A drone's battery weighs 5.3 kg and needs a floor. The pack is 150 mm wide and 210 long, and lies on a thin pad. At 3 g it presses down with 156 N.

Measure from the rear face of the front wall and from the centre line. The rear wall's front face is 288 mm behind. Both walls are 3 mm thick and have two slots, 20.2 mm wide and 3.2 high, centred 20 mm out.

Two upright keels, 3 mm thick, support the floor from below at 45 mm out. Each sends a stop up through it, from 225.2 to 245.2 mm, against which the pack rests. Two straps, 20 mm wide and 1.2 thick, pass down close beside the pack at 62 and 162 mm and go round underneath.

The belly limits the half-width to about 72 mm at the front wall and 83 mm from 46 mm behind it. It may get damp. Every gram counts. 60 a year.

The keels do most of the work: they leave a span of only 90 mm, and 30 mm of overhang on each side. A 3 mm plywood sheet is enough. Taken as a simple span, the 156 N gives about 1,050 N mm across the middle. With the windows cut, some 109 mm of solid length remains under the pack, so the stress is about 6 MPa.

The sheet is laser-cut and varnished, except where it is glued. Tabs 20 mm wide and 3 mm long enter both walls and set its height and place.

The plan widens from 68 mm each side at the front to 81 mm, which follows the belly and leaves wood outside the strap slots. These are 3 x 22 mm, centred 75.7 mm out, so the straps pull straight down the sides of the pack. Two slots, 3.2 x 20.2 mm, let the keels' stops through and lock the keels in place. Three windows, 66 x 38 mm with 12 mm corners, take weight out between the keels.

The model, in CadQuery:

```python
"""Battery floor. y runs aft from the drone's nose: the rear face of the front wall, the brief's datum, is at y = 188. The underside is at z = -50."""

import cadquery as cq

PLY, SLOT_PLAY = 3, 0.2
BULKHEAD_Y = {"Nose": 99, "Front": 185, "Middle": 476, "Rear": 582, "Tail": 728}
FLOOR_Z, FLOOR_TAB, KEEL_X = -50, (20, 20), 45
BATTERY = (150, 210, 84)
STRAP = (20, 1.2)
STRAP_Y = (250, 350)
TRIM_BLOCK, BAY_Y = (120, 15, 32), BULKHEAD_Y["Front"] + PLY
BATTERY_Y = BAY_Y + TRIM_BLOCK[1]
BATTERY_STOP_Y = BATTERY_Y + BATTERY[1] + 0.2


def blocks(points, width, length):
    """Rectangles one ply thick, centred on the points, at the floor's height."""
    return (
        cq.Workplane("XY", origin=(0, 0, FLOOR_Z))
        .pushPoints(points)
        .rect(width, length)
        .extrude(PLY)
    )


SIDES = (1, -1)

front, rear, (tab_x, tab) = BAY_Y, BULKHEAD_Y["Middle"], FLOOR_TAB
half = BATTERY[0] / 2
edge = [(half - 7, front), (half + 6, STRAP_Y[0] - 16), (half + 6, STRAP_Y[1] + 25), (half - 2, rear)]

tabs = blocks([(s * tab_x, y) for s in SIDES for y in (front, rear)], tab, 2 * PLY)
strap_slots = blocks(
    [(s * (half + 0.7), y) for s in SIDES for y in STRAP_Y], 3, STRAP[0] + 2
).edges("|Z").fillet(1)
keel_slots = blocks(
    [(s * KEEL_X, BATTERY_STOP_Y + 10) for s in SIDES], PLY + SLOT_PLAY, 20 + SLOT_PLAY
)
windows = blocks(
    [(0, STRAP_Y[0] - 35), (0, sum(STRAP_Y) / 2), (0, STRAP_Y[1] + 50)], 66, 38
).edges("|Z").fillet(12)

result = (
    cq.Workplane("XY", origin=(0, 0, FLOOR_Z))
    .polyline(edge + [(-x, y) for x, y in edge[::-1]])
    .close()
    .extrude(PLY)
    .edges("|Z and (>X or <X)")
    .fillet(20)
    .union(tabs)
    .cut(strap_slots)
    .cut(keel_slots)
    .cut(windows)
)
```
